Two white LEDs on a board inside a quadcopter's nose have to show as one headlamp on the left wing. This part brings their light out and closes the hole. 200,000 a year.

Datum in mm: tail +y, left +x, up +z. The LEDs are at (20.4, −56.9) and (21.2, −53), on a board whose top is at z = 32.0; they stand less than 1.3 high. The wing above is 1.2 thick and slopes: its outside is at about z = 38.3 over the first LED and 40.7 over the second. The hole is an upright oval, 5.2 × 10.8, centred on (20.9, −55.2), with its long axis 78° from +x. The part goes in from below, and must not come out through the top. Behind the oval, the wing's underside is free for several millimetres. Expect knocks and daylight.

The light has to cross about 6 to 9 mm from board to skin, so I let the lens reach down to the LEDs. It is one moulding in clear polycarbonate, which survives knocks that would crack acrylic, from a polished mould.

The body fills the oval, follows the wing's slope and stands 0.1 mm proud. It is about 3.4 mm deep. Upright sides would drag in a polished mould, so its sides and the tab's narrow upward by 0.6° a side. The gap round the body is 0.04 mm at its lowest edge and grows with height: at the skin it is 0.08 mm in front and, as the wing rises, 0.13 mm at the rear. Two round light pipes, 2.2 mm at their tips, go down to z = 33.3, which is 1.3 mm above the board and clear of the LEDs. They widen upward by 0.6° a side to leave the mould. Over each pipe a small dome, tilted 30° forward, makes the two lamps visible from the front.

A tab, 2.4 mm wide, runs 1.8 mm past the oval's rear end under the wing. It stops the lens at the right height and gives the glue a hidden face. That face can't hold the lens against knocks alone: a 10 N push on the front dome acts 8 mm from the middle of its 2.4 × 1.8 mm, and pulls at 10 × 8 ÷ (2.4 × 1.8² ÷ 6) ≈ 62 MPa, where glue holds 20 at best. So a bead of glue, 0.5 mm wide, also runs along the oval's inner side and round its ends, where the body leaves the wing's underside. On the outer side the shell's wall stands less than 0.5 mm from the body and leaves no room for it. The bead is about 13 mm long and takes the push in shear at 10 ÷ (13 × 0.5) ≈ 1.5 MPa. As it lies mostly on one side, the push also tilts the lens and loads the bead's ends up to four times as much, which is 6 MPa and still under a third of what the glue holds.

The part in FreeCAD (millimetres):

```python
"""Left lens."""

import math

import FreeCAD as App
import Part
from FreeCAD import Vector

WALL = 1.2
SLIGHT = 0.6
WING = [(-66, 16.4, 32.8, 25), (-54, 18.8, 40.3, 25.7), (-42, 20.1, 44.5, 26.8), (-30, 20.6, 46.5, 27.9), (-18, 20.4, 47.1, 28.8), (-6, 19.9, 46.4, 29.4)]  # y, x and z of the brow, x of the flank
NOSE_SEAM = 33
LAMP, LAMP_TURN, LAMP_SIZE = (20.9, -55.2), -12, (2.6, 5.4)  # middle, angle and half axes of the oval
LENS_DEEP, LENS_TAB = 3.3, (-1.6, 0.8, 3, 7.2)  # the tab lies under the wing, in the lamp's frame
LAMP_SPOTS = [(20.4, -56.9, 38.3), (21.2, -53, 40.7)]
LAMP_BOARD_Z = 31.2
SMALL_BOARD_T = 0.8

X, Z = Vector(1, 0, 0), Vector(0, 0, 1)


def slope(degrees):
    return math.tan(math.radians(degrees))


def rect(x0, x1, y0, y1, r=0):
    return [(x0, y0, r), (x1, y0, r), (x1, y1, r), (x0, y1, r)]


def outline(corners, inset, place):
    """A closed convex outline through anticlockwise corners (x, y, radius), moved inward by inset."""
    points, runs = [Vector(c[0], c[1], 0) for c in corners], []
    for k, corner in enumerate(corners):
        into = (points[k] - points[k - 1]).normalize()
        out = (points[(k + 1) % len(points)] - points[k]).normalize()
        turn = math.atan2(into.cross(out).z, into.dot(out))
        inward = Vector(-into.y - out.y, into.x + out.x, 0).normalize()
        tip = points[k] + inward * (inset / math.cos(turn / 2))
        r = max(corner[2] - inset, 0.1) if corner[2:] and corner[2] else 0
        reach = r * math.tan(turn / 2)
        runs.append((tip - into * reach, tip + inward * (r / math.cos(turn / 2) - r), tip + out * reach))
    edges = []
    for run, following in zip(runs, runs[1:] + runs[:1]):
        if (run[0] - run[2]).Length > 1e-6:
            edges.append(Part.Arc(*run).toShape())
        if (run[2] - following[0]).Length > 1e-6:
            edges.append(Part.LineSegment(run[2], following[0]).toShape())
    return Part.Wire(edges).transformed(place.toMatrix())


def boss(at, d, tip, root):
    """A drafted boss that is d across at its tip."""
    long = root - tip
    return Part.makeCone(d / 2, d / 2 + long * slope(SLIGHT), long, Vector(at[0], at[1], tip))


def facing(at, degrees, z):
    """A level frame at that place and height, with its x turned by the angle."""
    return App.Placement(Vector(at[0], at[1], z), App.Rotation(Z, degrees))


def wing(depth):
    """The raised wing that carries the left headlamp."""
    sections = []
    for y, brow, top, flank in WING:
        corners = [(brow - 7, top - 16), (flank + 1.2, top - 16), (flank - 1, top - 0.9, 5), (brow, top + 0.15, 2.5), (brow - 7, top - 9.5)]
        upright = App.Placement(Vector(0, y, 0), App.Rotation(X, 90))
        sections.append(outline(corners, depth * (1 + y * y / 20000), upright))
    return Part.makeLoft(sections, True, False, False, 8)


def lamp_oval(grow=0.0, draft=0.0):
    """The left headlamp's oval, drawn up through the wing and narrowing by the draft."""
    ovals = []
    for up in (0, 16):
        wider = grow - up * slope(draft)
        # The long axis lies across the lamp's x
        oval = Part.Ellipse(Vector(0, 0, 0), LAMP_SIZE[1] + wider, LAMP_SIZE[0] + wider).toShape()
        place = facing(LAMP, LAMP_TURN + 90, NOSE_SEAM - 2 + up)
        ovals.append(Part.Wire([oval]).transformed(place.toMatrix()))
    return Part.makeLoft(ovals, True, True)


def lens_tab(z0, z1, draft, inset):
    """The tab's outline at z0, drawn up to z1 and narrowing by the draft."""
    corners = rect(*LENS_TAB, 0.8)
    levels = [(z0, inset), (z1, inset + (z1 - z0) * slope(draft))]
    return Part.makeLoft([outline(corners, i, facing(LAMP, LAMP_TURN, z)) for z, i in levels], True, True)


def make_left_lens():
    # Body and tab narrow upward to leave the mould. The body clears the hole by 0.04 at its lowest edge; the tab has its full size near the wing's underside
    body = wing(-0.1).common(lamp_oval(-0.02, SLIGHT))
    tab = wing(WALL + 0.04).common(lens_tab(30, 50, SLIGHT, -0.1))  # glued, with a bead along the body's inner side and ends
    lens = body.fuse(tab).removeSplitter()
    lens = lens.cut(wing(0).translated(Vector(0, 0, -LENS_DEEP))).removeSplitter()
    # A dome over each LED, and a light pipe down to it
    for x, y, z in LAMP_SPOTS:
        pipe = boss((x, y), 2.2, LAMP_BOARD_Z + SMALL_BOARD_T + 1.3, z - 0.8)
        lens = lens.fuse(pipe).removeSplitter()
        dome = Part.makeSphere(2, Vector(0, 0, 0), Z, 15, 90, 360)
        place = App.Placement(Vector(x, y, z - 1.15), App.Rotation(X, 30) * App.Rotation(Z, 90))
        lens = lens.fuse(dome.transformed(place.toMatrix())).removeSplitter()
    return lens


result = make_left_lens()
Part.show(result)
```
